Customers look straight at this piece, the front half of a lobby robot's head. Seen from the neck's axis at the head's middle height, the styled egg is 204 mm wide, 122 high above and 132 below at the dividing plane, and narrows to 168 wide at 64 ahead, where the face may end flat; a rear half meets it on that plane. Two nylon blocks, bonded inside its flanks, are screwed to the head's frame and take the rear half's screws. A domed dark visor, its rim 162 wide and reaching 86 up and 106 down, covers a 100 x 165 display centred 10 below the middle, a 12 mm camera barrel looks out 96 above the middle, and a 24 mm upright shaft on the neck's axis enters from below and turns with the head; 120 are made a year.

The shape is smooth, hollow and opens to the rear, and the yearly number is small. I vacuum-form it in ABS with a 2.5 mm wall and paint it after routing.

The front ends in a flat 64 mm ahead, because a flat is easy to rout accurately and gives the visor a true seat. The window is 144 x 174 mm with 66 mm corners, so the display shows except at its corners, and about 9 mm of land remains under the visor at each side. A rebate 0.8 mm deep, cut 1 mm larger all round than the visor is at the level of the flat, locates the rim for bonding and hides its edge. The visor flares towards its foot, which lies 0.65 mm below the flat on a 0.15 mm bond line, so the play there is only about 0.3 mm at the sides and top and 0.15 mm at the chin, before paint.

The camera gets a 12.5 mm hole in the strip above the rebate. Underneath, the rear edge is notched 15 mm forward of the neck's axis, which clears the 12 mm radius of the shaft by 3 mm. The edge itself stops 0.25 mm short of the dividing plane, so the seam between the halves is a fine 0.5 mm.

CAD program (build123d, mm):

```python
"""Face shell."""

import math
from bisect import bisect
from functools import cache
from itertools import accumulate
from build123d import *

CUT = Mode.SUBTRACT
SIDE_SEAM = 0.5
ROUTER_R = 3
STEM_D = 24
HEAD_WALL = 2.5
FACE_Y = 64
HEAD_FULL = 2.4
HEAD = ((-106, 12, 13, 15, 0, 10), (-102, 30, 32, 37, 0, 22), (-92, 53, 55, 66, 1, 36), (-75, 75, 79, 96, 4, 48), (-50, 92, 98, 119, 9, 56), (-25, 100, 107, 129, 11, 60),
        (0, 102, 110, 132, 12, 60), (20, 100.5, 108, 131, 13, 58), (40, 96, 103, 127, 15, 52), (55, 89.5, 95, 119, 18, 45), (64, 84, 88, 111, 19, 40), (70, 79, 82, 104, 19, 36))
VISOR = ((54, 90, 95, 117), (64, 81, 86, 106), (74, 67, 72, 88), (83, 47, 51, 62), (89, 23, 25, 30), (90.5, 8, 9, 10))
FACE_WINDOW = (144, 174, 66)
FACE_V = -10
VISOR_SINK, VISOR_PLAY = 0.8, 1  # the rebate that locates the visor
CAMERA_V = 96
CAMERA_D = 12


def curve(points):
    """400 points on the natural spline through these, whose first three numbers set the spacing."""
    steps = [math.dist(a[:3], b[:3]) for a, b in zip(points, points[1:])]
    bends = [[0] * len(points[0]) for _ in points]
    for _ in range(30):
        for k in range(1, len(points) - 1):
            p, q = steps[k - 1:k + 1]
            bends[k] = [(6 * ((c - b) / q - (b - a) / p) - p * u - q * v) / (2 * (p + q)) for a, b, c, u, v in zip(*points[k - 1:k + 2], bends[k - 1], bends[k + 1])]
    run, out = [0, *accumulate(steps)], []
    for i in range(400):
        k = min(bisect(run, s := run[-1] * i / 399), len(steps)) - 1
        t = (s - run[k]) / steps[k]
        out.append([a + (b - a) * t - t * (1 - t) * steps[k] ** 2 * ((2 - t) * u + (1 + t) * v) / 6 for a, b, u, v in zip(points[k], points[k + 1], bends[k], bends[k + 1])])
    return out


rows_of = cache(curve)


def read(line, value, column):
    """The point of a line at which that column has the value."""
    k = min(max(bisect([p[column] for p in line], value), 1), len(line) - 1)
    t = (value - line[k - 1][column]) / (line[k][column] - line[k - 1][column])
    return [a + (b - a) * t for a, b in zip(line[k - 1], line[k])]


def oval(turn, along, a, b, full, x=0, y=0):
    """A point of an oval section; full is 2 for an ellipse, and more for a squarer one."""
    c, s = math.cos(turn), math.sin(turn)
    r = (abs(c) ** full + abs(s) ** full) ** (1 / full)
    return x + a * c / r, y + b * s / r, along


def egg(turn, along, a, up, down, crest=0, crest_half=1):
    """A point of the head's section: an egg with a crest on its crown."""
    x, y, _ = oval(turn, along, a, up if math.sin(turn) > 0 else down, HEAD_FULL)
    return x, y + (crest * (1 - abs(x / crest_half) ** 2.6) ** 2.4 if y > 0 and abs(x) < crest_half else 0), along


@cache
def meridian(rows, section, turn, depth):
    """A line along the body, depth under its surface."""
    fine = rows_of(rows)
    line, out = [section(turn, *r) for r in fine], []
    for k, (p, r) in enumerate(zip(line, fine)):
        u = [b - a for a, b in zip(section(turn - 0.001, *r), section(turn + 0.001, *r))]
        v = [b - a for a, b in zip(line[max(k - 1, 0)], line[min(k + 1, len(line) - 1)])]
        normal = [u[i - 2] * v[i - 1] - u[i - 1] * v[i - 2] for i in range(3)]
        out.append([c - depth * n / math.hypot(*normal) for c, n in zip(p, normal)])
    return out


@cache
def sculpt(rows, start, end, depth=0, section=oval, half=False, past=0, sections=20, spans=32):
    """A smooth solid along z, depth under the surface that the rows give. half: only what lies at +y."""
    turns = [k * math.tau / spans for k in range(spans // 2 + 1 if half else spans)]
    lines = [meridian(rows, section, t, depth) for t in turns]
    run = [0, *accumulate(math.dist(a, b) for a, b in zip(lines[0], lines[0][1:]))]
    scale = [(s, p[2]) for s, p in zip(run, lines[0])]
    first, last = read(scale, start, 1)[0], read(scale, end, 1)[0]
    wires = []
    for i in range(sections):
        level = read(scale, first + (last - first) * i / (sections - 1), 0)[1]
        points = [Vector(*read(line, level, 2)) for line in lines]
        if half:
            step = Vector(0, points[1].Y, 0)
            edges = [Edge.make_spline(points, [step, -step], parameters=list(range(len(points))), scale=False)]
            back = [points[-1], *(p - Vector(0, past, 0) for p in (points[-1], points[0]) if past), points[0]]
            wires.append(Wire(edges + [Edge.make_line(a, b) for a, b in zip(back, back[1:])]))
        else:
            points = points[-spans // 4:] + points[:-spans // 4]
            wires.append(Wire([Edge.make_spline(points, periodic=True, parameters=list(range(spans + 1)))]))
    return Solid.make_loft(wires)


def bores(places, d, low, high):
    """Cylinders to cut or add, from low to high along the z of each place."""
    return [Solid.make_cylinder(d / 2, high - low, Plane(place * Pos(0, 0, low))) for place in places]


FACE = Rot(90, 0, 0)  # the head's sections: across, up, ahead


def head_body(side, depth=0, past=0):
    start, end = (-past, FACE_Y - depth) if side < 0 else (HEAD[0][0] + depth, past)
    return FACE * sculpt(HEAD, start, end, depth, egg, sections=10 if side < 0 else 18, spans=72)


def window(width, height, x=0, y=0, radius=ROUTER_R):
    with BuildSketch() as outline:
        with Locations((x, y)):
            RectangleRounded(width, height, radius)
    return outline.sketch


def face_window():
    return window(*FACE_WINDOW[:2], 0, FACE_V, FACE_WINDOW[2])


def visor_seat():
    with BuildSketch() as outline:
        with BuildLine():
            points = [egg(k * math.tau / 48, 0, *[size + VISOR_PLAY for size in VISOR[1][1:]]) for k in range(49)]
            for k in range(0, 48, 2):
                ThreePointArc(*points[k:k + 3])
        make_face()
    return outline.sketch


CHIN_NOTCH = (0, -138, 38, STEM_D / 2 + 3)


def notches(*which):
    return [cut for x, z, d, depth in which for cut in bores([Pos(x, 0, z) * FACE], d, -depth, depth)]


def side_seam(side, gap=SIDE_SEAM):
    """Trims a shell's rim back from the middle plane; side is -1 for a front shell."""
    split(bisect_by=Plane((0, side * gap / 2, 0), z_dir=(0, side, 0)))


with BuildPart() as shell:
    add(head_body(-1))
    add(head_body(-1, HEAD_WALL, 1), mode=CUT)
    side_seam(-1)
    extrude(Plane.XZ * face_window(), amount=FACE_Y + 5, mode=CUT)
    extrude(Plane.XZ.offset(FACE_Y - VISOR_SINK) * visor_seat(), amount=5, dir=(0, -1, 0), mode=CUT)
    add(bores([FACE * Pos(0, CAMERA_V)], CAMERA_D + 0.5, 40, FACE_Y + 5) + notches(CHIN_NOTCH), mode=CUT)

result = shell.part
```
